Each tail boom of a drone, a 35 mm carbon tube, runs through the wing between two ABS ribs, and is held there by two of these parts, 244 mm apart. From the boom's axis the ribs' inner faces lie 27.5 mm to either side; the ribs are 2 mm thick and have 3.4 mm holes 4 mm and 28 mm below the axis. Air loads on the tail put up to 130 N across the boom at one fitting, and the tube must slide about 1.2 mm lengthwise, without rattling, as the plastic wing shrinks and grows round it; 480 are needed a year.

The boom needs firm hold sideways and freedom lengthwise. A plain ring does both: the bore is 35.3 mm, and the 0.15 mm gap is filled with epoxy round a waxed tube. The cured epoxy fits the tube exactly but doesn't stick to it.

The ring is 12 mm long with a 2 mm wall. A 2 mm web in its middle plane ties it to two flat feet, each 36 mm high and 12 mm wide, which are bonded to the ribs. The feet reach from 2 mm above the axis to 34 mm below, so they cover both rib holes.

Two 3.2 mm pegs on each foot enter those holes. They place the fitting while the glue cures and back it up afterwards: 130 N over four pegs is about 4 MPa in shear. Ring, web, feet and pegs are one print in PA12.

The model, in CadQuery:

```python
"""Boom fitting. Its origin lies on the boom's axis; both feet are pegged and bonded to the boom ribs. The boom is waxed here and the gap filled with epoxy, so that it slides without play."""

import cadquery as cq

LIP_WALL = 1.2
BOND = 0.12
SEAT = 0.3
BOOM_RIB_T = 2
BOOM_X = 480
BOOM_Z = 20
BOOM_D = 35
BOOM_RIBS = (BOOM_X - 28.5, BOOM_X + 28.5)
FITTING_L = 12
FITTING_PEGS = (-8, 16)

PEG_D = 3.2


def pairs(x, *rest):
    return [(x, *rest), (-x, *rest)]


BOOM_SEAT = BOOM_D + SEAT
FITTING_WALL, FITTING_FEET = 2, (-14, 22)

half, (low, high) = BOOM_X - BOOM_RIBS[0] - BOOM_RIB_T / 2 - BOND, (z - BOOM_Z for z in FITTING_FEET)
part = (
    cq.Workplane("XY")
    .circle(BOOM_SEAT / 2 + FITTING_WALL)
    .extrude(FITTING_L / 2, both=True)
    .pushPoints(pairs(half - LIP_WALL / 2, (low + high) / 2))
    .rect(LIP_WALL, high - low)
    .extrude(FITTING_L / 2, both=True)
)
web = (
    cq.Workplane("XY")
    .polyline([(-half, low), (1 - half, low), (0, -BOOM_SEAT / 2 - 5), (half - 1, low), (half, low), (half, high), (0, BOOM_SEAT / 2), (-half, high)])
    .close()
    .extrude(FITTING_WALL / 2, both=True)
)
seat = cq.Workplane("XY").circle(BOOM_SEAT / 2).extrude(FITTING_L, both=True)
part = part.union(web).cut(seat)
part = part.edges(cq.selectors.RadiusNthSelector(0)).chamfer(0.6)

for side in (1, -1):
    pegs = (
        cq.Workplane("YZ", origin=(side * half, 0, 0))
        .pushPoints([(z - BOOM_Z, 0) for z in FITTING_PEGS])
        .circle(PEG_D / 2)
        .extrude(side * BOOM_RIB_T)
    )
    part = part.union(pegs)

result = part
```
